A small cup-shaped piston keeps our pump's swashplate tilted. This part is the fixed rod that the cup slides on, and it brings the cup its oil at 280 bar, with peaks of 350. We make 3,000 pumps a year, each with one.

The datum is the port block's lapped face, with distances running forward from it:
- Port block: an M12×1.5 hole, tapped 16 mm deep and 18.5 mm deep in all. Oil enters at its floor. The joint at the face must not leak.
- Cup: a 12 mm bore, 55 mm deep, with a 1 mm lead-in at 45°. Its open end moves between 6 and 21.8 mm. At 6 mm it must come to rest flat against this part.
- Spring: 23 mm outside, 3 mm wire, around the cup. It pushes on this part with up to 360 N, also at 6 mm.

The cup must stay well guided over its whole travel, in mineral oil at up to 80 °C. The part is put in and taken out with a spanner.

Rod, stop, spring seat and thread are one turned piece, so the only joint to seal is at the block's face. A 6 mm thick hexagon does that sealing, and its front takes both the spring and the cup's end. At 21 mm across flats it reaches past the spring's 20 mm wire circle.

The rod is 11.97 mm, 0.03 mm under the cup's bore, and seals by that close fit. I use nitriding steel and grind it, so that it keeps its size under the sliding cup.

The rod stands 53 mm out of the hexagon. That stops 2 mm short of the cup's floor when the cup is home, and leaves 35 mm of guidance when it is furthest out.

The root radius is 0.8 mm. The cup's 1 mm lead-in passes over it, so the cup rests on the flat and not on the radius.

A 5 mm hole runs right through for the oil. The M12 stub is 15 mm long, with a 3 mm relief behind the hexagon so that the thread can finish and the face can pull down.

The model, in CadQuery:

```python
"""Bias guide.

The part is drawn with Z = 0 on the port block's face and Z running rearward, into the block: the brief's distances forward are negative here.
JOINT_Z, PIVOT_Z and nose_face() are measured rearward from the face of the pump's mounting flange, and serve only to work out the cup's length.
"""

from math import cos, radians, sin
import cadquery as cq

JOINT_Z = 136
FIT = 0.03
PIVOT_Z = 64
NOSE_Z = -3
NOSE_R = 9
SERVO_Y, HEX_AF, HEX_H, FEED_D, ROOT_R = 53, 21, 6, 5, 0.8  # a cup's lead-in clears the root radius, so that its end stops on the hexagon
STUB_D = 12
STUB_L = 15
BIAS_D = 12
CROWN = 5


def nose_face(side, tilt):
    """Z of the flat face that touches the upper (1) or lower (-1) nose of the swashplate."""
    return PIVOT_Z + side * SERVO_Y * sin(radians(tilt)) + NOSE_Z * cos(radians(tilt)) + NOSE_R


COLLAR_Z = JOINT_Z - HEX_H
BIAS_L = COLLAR_Z - nose_face(-1, 0)

d = BIAS_D
cup_l = BIAS_L
r, tip, stub = (d - FIT) / 2, -HEX_H - cup_l + CROWN + 2, STUB_D / 2

collar = cq.Workplane("XY").polygon(6, HEX_AF / cos(radians(30))).extrude(-HEX_H)

guide = (
    cq.Workplane("XZ")
    .moveTo(0, tip)
    .lineTo(r - 0.5, tip)
    .lineTo(r, tip + 1)
    .lineTo(r, -HEX_H - ROOT_R)
    .threePointArc(
        (r + ROOT_R * (1 - cos(radians(45))), -HEX_H - ROOT_R * (1 - sin(radians(45)))),
        (r + ROOT_R, -HEX_H),
    )
    .lineTo(0, -HEX_H)
    .close()
    .revolve(360, (0, 0, 0), (0, 1, 0))
)

threaded_stub = (
    cq.Workplane("XZ")
    .polyline([
        (0, 0),
        (stub - 1.1, 0),
        (stub - 1.1, 3),
        (stub, 3),
        (stub, STUB_L - 1.1),
        (stub - 1.1, STUB_L),
        (0, STUB_L),
    ])
    .close()
    .revolve(360, (0, 0, 0), (0, 1, 0))
)

rod = collar.union(guide).union(threaded_stub)
result = rod.faces(">Z").workplane(origin=(0, 0, STUB_L)).hole(FEED_D)
```
